- Upper half of the strain relief for a motor's power cable, under a terminal housing. It must hold against a 100 N pull, and against pushing and twisting.
- Datum: the face where the halves meet, on the cable's axis.
- Cable: round, 8 mm, rubber jacket, four cores.
- Lower half: 20.8 × 6.2 mm, with a trough 8.6 mm wide and 3.5 mm deep, and a cross rib 0.4 mm high in the middle.
- M3 pan-head screws, heads 5.6 mm across and 2.4 mm high, pass through both halves 7.4 mm to each side.
- Room: 6.8 mm above the datum face; 6.5 mm along the cable, between grommet and leads.
- The splices beside it carry 325 V; up to about 90 °C.
- 3,000 a year; opened whenever a cable is changed.

Live splices nearby call for a flame-retardant insulator, so the clamp is moulded in PA6-GF30 V0.

Its trough mirrors the lower one: 8.6 mm wide and 3.5 mm deep. Closed, they form an oval 7 mm high with a circumference of 25.2 mm. The jacket's is 25.1 mm, so the cable is flattened without being crushed, and an oval cannot turn. A rib 0.4 mm high and 1.2 mm wide meets the lower one and narrows the oval to 6.2 mm, against pull and push. Whether that holds 100 N is to be tested.

The middle is 6 mm high, which leaves 2.5 mm over the trough. The ears are only 4.2 mm high, so the screw heads end at 6.6 mm, under the 6.8 mm limit. The bridge between them is 8.8 mm wide and clears the heads by 0.2 mm. At 6.2 mm long, the clamp just fits between grommet and leads.

The model, in CadQuery:

```python
"""Cable clamp."""

import cadquery as cq

DRAFT = 1
CLAMP_W, CLAMP_L, CLAMP_SCREW_X, CLAMP_EAR, CLAMP_BRIDGE, CLAMP_BRIDGE_W = 20.8, 6.2, 7.4, 4.2, 6, 8.8
PASSAGE_W, PASSAGE_H, CLAMP_RIB_H, CLAMP_RIB_W = 8.6, 7, 0.4, 1.2  # the closed clamp flattens the jacket to 7, and to 6.2 at its ribs
M3_CLEAR = 3.4


def cable_passage():
    rib = (
        cq.Workplane("XY", origin=(0, 0, PASSAGE_H / 2 - CLAMP_RIB_H))
        .box(PASSAGE_W, CLAMP_RIB_W, CLAMP_RIB_H, centered=(True, True, False))
    )
    return cq.Workplane("XZ").slot2D(PASSAGE_W, PASSAGE_H).extrude(CLAMP_L / 2, both=True).cut(rib)


ear = CLAMP_EAR
bridge = CLAMP_BRIDGE

outline = cq.Sketch().rect(CLAMP_W, CLAMP_L).vertices().fillet(2)
half = cq.Workplane("XY").placeSketch(outline).extrude(bridge, taper=DRAFT)

above_ear = (
    cq.Workplane("XZ")
    .polyline([(CLAMP_BRIDGE_W / 2, ear), (CLAMP_W, ear), (CLAMP_W, bridge), (CLAMP_BRIDGE_W / 2 - 0.2, bridge)])
    .close()
    .extrude(CLAMP_L, both=True)
    .edges("|Y").edges("<Z").edges("<X")
    .fillet(0.2)
)
half = half.cut(above_ear).cut(above_ear.mirror("YZ"))

half = half.cut(cable_passage())

screw_holes = (
    cq.Workplane("XY")
    .pushPoints([(-CLAMP_SCREW_X, 0), (CLAMP_SCREW_X, 0)])
    .circle(M3_CLEAR / 2)
    .extrude(ear, taper=DRAFT)
)
half = half.cut(screw_holes)

result = half
```
